- Takes one side's drive of a sewer crawler from a bevel gear to two chains and a small wheel, out through a sealed wall.
- Neighbours along it, in mm from the crawler's middle plane:
  - bevel gear, 11 to 28, bore 15
  - ball bearing 6002, 28 to 37
  - double sprocket, 37 to 55.8, bore 15.02
  - ball bearing 6003, 58 to 68
  - seal sleeve, 68 to 85, bore 17.02, with an O-ring in the bore at 80 that seals on the axle
  - wheel hub, 85 to 107, bore 15
  - wheel cap on the hub's outer face; its M6 screw reaches 14 past that face
- Gear, sprocket and hub have keyways for 5 x 5 x 16 keys.
- The gear's thrust pushes outward; it must not creep inward either. Stay 5 clear of the middle plane.
- 20 N m at peak, 41 rpm. The wheel may carry 245 N, 94 from the middle plane.
- Dry gas inside, sewage outside.
- 480 a year.

The neighbours leave one gap, 2.2 mm between sprocket and outer bearing. I fill it with a 21 mm collar, and everything seats against that. From inside come sprocket, bearing and gear, kept by a 15 x 1 circlip. From outside the M6 screw clamps bearing, sleeve and hub. The axle ends at 106.5, half a millimetre inside the hub's face, so the cap presses on the hub and not on the axle.

It is 303 stainless, turned from bar, with milled key seats and ground journals. Only the 6002's seat is tight, at 15.01 mm. Gear and sprocket sit on 14.96 and 14.98 and slide on by hand.

The keys are the tightest spot: 20 N m at 7.5 mm radius is 2,670 N, on 11 x 2 mm of flank, so 121 MPa. Torsion on the 12 mm left under a key seat is 59 MPa. Seats 3 mm deep are therefore fine in this steel.

The part in CadQuery (millimetres):

```python
"""Drive axle."""

import math
import cadquery as cq

PITCH = {1.6: 0.35, 2: 0.4, 2.5: 0.45, 3: 0.5, 4: 0.7, 5: 0.8, 6: 1, 8: 1.25}  # ISO 261 coarse
DRILL_POINT = 140
SLIP = 0.04  # taken off a shaft or spigot that slides in by hand
LIGHT_GRIP = 0.01  # added to the 6002's journal (k6)
KEY_W = 5
KEY_L = 16
KEY_SEAT = 3
HUB_SEAT = 85
HUB_END = 107
SPROCKET_L = 18.8
AXLE_D, JOURNAL_D, COLLAR_D = 15, 17, 21
BEARING_IN, BEARING_OUT = 28, 58  # inner faces of the 6002 and the 6003
INNER_JOURNAL, OUTER_JOURNAL = AXLE_D + LIGHT_GRIP, JOURNAL_D - 0.01  # k6, and h6 where the wheel's screw clamps the ring
SPROCKET_BORE = AXLE_D + 0.02  # passes over the inner journal
SPROCKET_X = BEARING_IN + 9 + SPROCKET_L / 2
BEVEL_FROM = 11


def point_length(d, point=DRILL_POINT):
    return d / 2 / math.tan(math.radians(point / 2))


def tapped(m, depth):
    """A blind thread; its core hole runs two pitches deeper."""
    core, full = m - PITCH[m], depth + 2 * PITCH[m]
    return (
        cq.Workplane("XZ")
        .polyline([(0, 0), (m / 2, 0), (m / 2, -depth), (core / 2, -depth), (core / 2, -full), (0, -full - point_length(core))])
        .close()
        .revolve(360, (0, 0), (0, 1))
    )


def ring_groove(r, z, deep, width):
    """The corners of a groove in a turned outline, which runs up there."""
    return [(r, z - width / 2), (r - deep, z - width / 2), (r - deep, z + width / 2), (r, z + width / 2)]


WHEEL_KEY_X = (HUB_SEAT + HUB_END) / 2
BEVEL_KEY_X = (BEVEL_FROM + BEARING_IN) / 2
AXLE_END = HUB_END - 0.5  # short of the cap, so that the screw clamps the wheel

inner, outer, collar = INNER_JOURNAL / 2, OUTER_JOURNAL / 2, SPROCKET_X + SPROCKET_L / 2
sprocket_seat = (SPROCKET_BORE - SLIP) / 2
seat, tip = (AXLE_D - SLIP) / 2, BEVEL_FROM - 2.3

# Half section (radius, height), turned about Z
profile = [
    (0, tip),
    (seat - 0.3, tip),
    (seat, tip + 0.3),
    *ring_groove(seat, BEVEL_FROM - 0.55, deep=seat - 7.15, width=1.1),  # DIN 471 groove
    (seat, BEARING_IN),
    (inner, BEARING_IN),
    (inner, BEARING_IN + 9),
    (sprocket_seat, BEARING_IN + 9),
    (sprocket_seat, collar),
    (COLLAR_D / 2, collar),
    (COLLAR_D / 2, BEARING_OUT),
    (outer, BEARING_OUT),
    (outer, HUB_SEAT - 0.5 - 0.8),
    (outer - 0.8, HUB_SEAT - 0.5),
    (seat, HUB_SEAT - 0.5),
    (seat, AXLE_END - 0.8),
    (seat - 0.8, AXLE_END),
    (0, AXLE_END),
]
axle = cq.Workplane("XZ").polyline(profile).close().revolve(360, (0, 0), (0, 1))

key_seats = (
    cq.Workplane("XZ", origin=(0, AXLE_D / 2 - KEY_SEAT, 0))
    .pushPoints([(0, x) for x in (BEVEL_KEY_X, SPROCKET_X, WHEEL_KEY_X)])
    .slot2D(KEY_L, KEY_W, 90)
    .extrude(-KEY_W)
)

result = axle.cut(key_seats).cut(tapped(6, 16).translate((0, 0, AXLE_END)))
```
